Two side plates of a 100 mm robot wheel need a solid middle that holds them apart and centres them. Datum: the axle and the wheel's mid-plane, outside positive.

- Plates: inner faces at ±22.72 mm, 2.28 mm thick, with 30 mm bores.
- Clamping: three M5 bolts on a 47.5 mm circle, 1.5 kN each. Midway between them, three 4.5 mm spring pins are driven through to hold the plates in step.
- Hub: an 11.85 mm stem enters from the inside and ends at +10 mm. There an M5 cap screw and a 15 mm washer tighten on it, reached from outside with a hex key.
- Rollers sweep past at radius 31 mm.

The wheel passes 1.2 N m at most and works indoors. The part may weigh 150 g. We make 2,000 a year and have no money for a mould here.

Mass picks the material. The shape holds about 116 cm³: 131 g in PA6, but 313 g in aluminium, twice the allowance. Nylon bar turns and drills quickly, and 2,000 a year need no mould.

The body is 60 mm in diameter, 1 mm inside the rollers' sweep, and 45.44 mm long between the plate faces. Spigots of 29.7 mm centre the plates with 0.15 mm clearance all round. At 2.1 mm high they stay below the plates' outer faces.

A 23 mm recess from outside reaches the stem's end at +10 mm and leaves 4 mm round the washer. The 12 mm bore guides the stem. Bolts pass in 5.5 mm holes, while the pins are a driven fit in 4.5 mm.

Spread over the whole face, 4.5 kN gives about 2 MPa, though it is several times that under each bolt head. Nylon creeps under such load, so bolt tension after some weeks has to be tested. Chamfers of 0.5 mm lead the plates on.

CAD program (build123d, mm):

```python
"""Wheel spacer. Origin in the wheel's middle; the recess faces +z, the hub's stem comes from -z."""

from build123d import *

GAUGE = 2.28
M5_CLEAR = 5.5
WHEEL_W = 50
BOLT_CIRCLE = 47.5
BOLTS_ROUND = 3
DOWEL_D = 4.5
DOWEL_TURN = 60
PLATE_IN = WHEEL_W / 2 - GAUGE  # from the wheel's middle to a plate's inner face
SPACER_D, SPIGOT_D, SPIGOT_H, RECESS_D = 60, 29.7, 2.1, 23
RECESS_DEPTH = 15
STEM_BORE = 12
EDGE = 0.5  # lead-in chamfers
BASE = (Align.CENTER, Align.CENTER, Align.MIN)

end = PLATE_IN + SPIGOT_H
with BuildPart() as spacer:
    Cylinder(SPACER_D / 2, 2 * PLATE_IN)
    Cylinder(SPIGOT_D / 2, 2 * end)
    with Locations((0, 0, WHEEL_W / 2 - RECESS_DEPTH)):
        Cylinder(RECESS_D / 2, RECESS_DEPTH, align=BASE, mode=Mode.SUBTRACT)
    Hole(STEM_BORE / 2)
    rounds = spacer.edges().filter_by(GeomType.CIRCLE)
    chamfer([e for e in rounds if abs(abs(e.center().Z) - end) < 0.01 or e.radius > SPIGOT_D / 2 + 1], EDGE)
    for turn, hole in ((0, M5_CLEAR), (DOWEL_TURN, DOWEL_D)):
        with PolarLocations(BOLT_CIRCLE / 2, BOLTS_ROUND, turn):
            Hole(hole / 2)

result = spacer.part
```
